Inside a robot's forearm three shafts run one within another. This is the middle one; it carries the drive for the wrist's bend from a gear at the elbow to a bevel pinion at the wrist. Distances are from its wrist end.

- Bevel pinion: a 30 mm press bore over 0 to 40, with a slot for an 8 mm key from 17 to 40.
- Bearings with a 30 mm bore at 363 to 370 and 1,268 to 1,275.
- Spur gear: 30 mm bore and 8 mm keyway, at 1,407 to 1,428; it must not move along the shaft.
- Inside runs a 12 mm steel shaft (0.9 kg/m), on bearings in rubber rings made for a 21 mm bore.
- Peak torque 2 N m at up to 3,000 rpm; the inner shaft reaches 4,220 rpm.
- Greased at the ends, dry between.
- 400 a year.

Torque hardly matters: 2 N m gives about 0.5 MPa. Whirling does. Taking the 905 mm between the bearings as pinned, a 30 by 21 mm steel tube with the inner shaft's mass reaches about 4,700 rpm, above both running speeds. That leaves out the stiffening from the end held in the pinion, so the real figure should be higher.

The neighbours ask for exactly those two diameters, so precision tube in S355, bought ground to h6, needs turning only at two grooves. It is sawn to 1,432 mm, 4 mm past the gear.

The wall is only 4.5 mm. I use low keys, 5 mm high, in seats 3 mm deep, which leaves 1.5 mm under them; the seats lie at the two ends, away from the middle of the span. Two grooves, 1.6 mm wide and 0.4 mm deep, take snap rings on either side of the spur gear.

The model, in OpenSCAD:

```openscad
// Middle shaft. z runs along the forearm toward the wrist: the elbow end is at z = 149, and the wrist end, from which the brief measures, at z = 1581.

$fn = 96;
eps = 0.01;

FOREARM_LENGTH = 1800;
TIGHT = 0.02;

// DIN 6885 A; seat: its depth in the shaft
key_b = 8;
key_length = 20;
key_seat = 3;

// Seeger SW for shafts
groove_d = 29.2;
groove = 1.6;

SPUR_MODULE = 1.5;
GEAR_PLANE = 153;
GEAR_WIDTH = 21;
bore = 21;
d = 30;

J5_TEETH = 42;
J5_STEP = SPUR_MODULE * J5_TEETH;
J5_APEX = -3 * J5_STEP;
PINION_SHOULDER = 30;  // from the apex of a bevel pair
J5_PINION_SEAT = J5_APEX - PINION_SHOULDER;

MIDDLE_KEYS = [GEAR_PLANE + GEAR_WIDTH / 2, FOREARM_LENGTH + J5_APEX - 59];
// Where the grooves of the two snap rings start that hold the gear on its shaft
GEAR_GROOVES = [GEAR_PLANE - groove, GEAR_PLANE + GEAR_WIDTH];
z0 = GEAR_PLANE - 4;
z1 = FOREARM_LENGTH + J5_PINION_SEAT;

// A round-ended slot along the shaft, on its +x side
module keyseat(z) {
    b = key_b - TIGHT;
    translate([d / 2 - key_seat, 0, z])
        rotate([0, 90, 0])
            linear_extrude(key_seat + 1)
                hull()
                    for (side = [-1, 1])
                        translate([side * (key_length - b) / 2, 0])
                            circle(d = b);
}

module snap_ring_groove(z) {
    translate([0, 0, z])
        linear_extrude(groove)
            difference() {
                circle(d = d + 1);
                circle(d = groove_d);
            }
}

difference() {
    translate([0, 0, z0])
        cylinder(d = d, h = z1 - z0);
    translate([0, 0, z0 - eps])
        cylinder(d = bore, h = z1 - z0 + 2 * eps);
    for (z = GEAR_GROOVES)
        snap_ring_groove(z);
    for (z = MIDDLE_KEYS)
        keyseat(z);
}
```
